We need the upright that keeps the turns of a coiled glass capillary in place. Eleven stand round each coil, so 220,000 a year. Heights are from the bench, radii from the coil's axis.

The upright stands on the bench and is fixed to the inside of a 1.4 mm stainless wire hoop, 182.8 mm mean diameter, centred 7 mm up. The tube is 0.36 mm thick and passes on both sides of the upright, between radii 87 and 93 mm and from 7 to 20 mm up. It must not ride off the top, though a user must be able to lift the last turn past by hand. At one upright a storage plug reaches 21.5 mm up, just inside the coil; stay above it.

No cut edge may touch the glass. Allow 2 N down or inward on the top, and the 27 g column held flat by one upright, its weight acting 90 mm away. The oven runs from -60 to 350 °C. Stay within radius 107 mm and 35 mm height.

The glass should meet only round, smooth metal, so the upright is a single 1.4 mm stainless 304 wire, bent on a wire former and tumbled. It stands the oven and welds to the hoop.

Two legs, 10.8 mm apart, give two welds, so the pin can't turn on the hoop. The inward push is the worst load: 2 N acting 20.3 mm above the hoop gives 41 N·mm, against 24 from holding the column by one pin. Even one leg alone would bear it at 151 MPa.

The top is bent into a flat S that reaches 7.1 mm to either side of the legs, past the whole band of turns. Its underside is 26.6 mm up, which clears the plug by 5 mm and leaves 6 mm over the top turn for lifting it out. A 2 N press on the end of the S, 7.3 mm from the nearer leg, gives 54 MPa at most.

At the bottom the wire turns in to make a foot. Its ends meet there with a 0.4 mm gap, more than 5 mm below the nearest glass.

The part in build123d (millimetres):

```python
"""Pin. The origin is on the bench, midway between the legs and 89.8 mm from the coil's axis."""

from build123d import *

WIRE_D = 1.4
PIN_H = 28
PIN_BEND_R = 2
LOBE_R = 2.4
BAR_L = 7.5  # the straight middle of the S
BAR_SLANT, LIMB_SLANT = 7, 14
FOOT_GAP = 0.4


def pin_path():
    """From the middle of the foot, up one leg, through the S and down the other; x points out of the coil."""
    drop = PIN_H - WIRE_D
    with BuildLine() as half:
        start = Vector(BAR_L / 2, 0).rotate(Axis.Z, -BAR_SLANT)
        lobe = JernArc(start, start, LOBE_R, 180 + BAR_SLANT - LIMB_SLANT)
        leg = lobe @ 1 - (lobe % 1) * ((lobe @ 1).X / (lobe % 1).X)
        FilletPolyline(lobe @ 1, leg, (0, leg.Y, -drop), (0, FOOT_GAP / 2, -drop), radius=PIN_BEND_R)
    wire = Wire([*half.edges(), Edge.make_line(start, -start), *(Rot(Z=180) * half.line).edges()])
    return Pos(Z=PIN_H - WIRE_D / 2) * wire


path = pin_path()
with BuildPart() as pin:
    with BuildSketch(Plane(path @ 0, z_dir=path % 0)):
        Circle(WIRE_D / 2)
    sweep(path=path)

result = pin.part
```
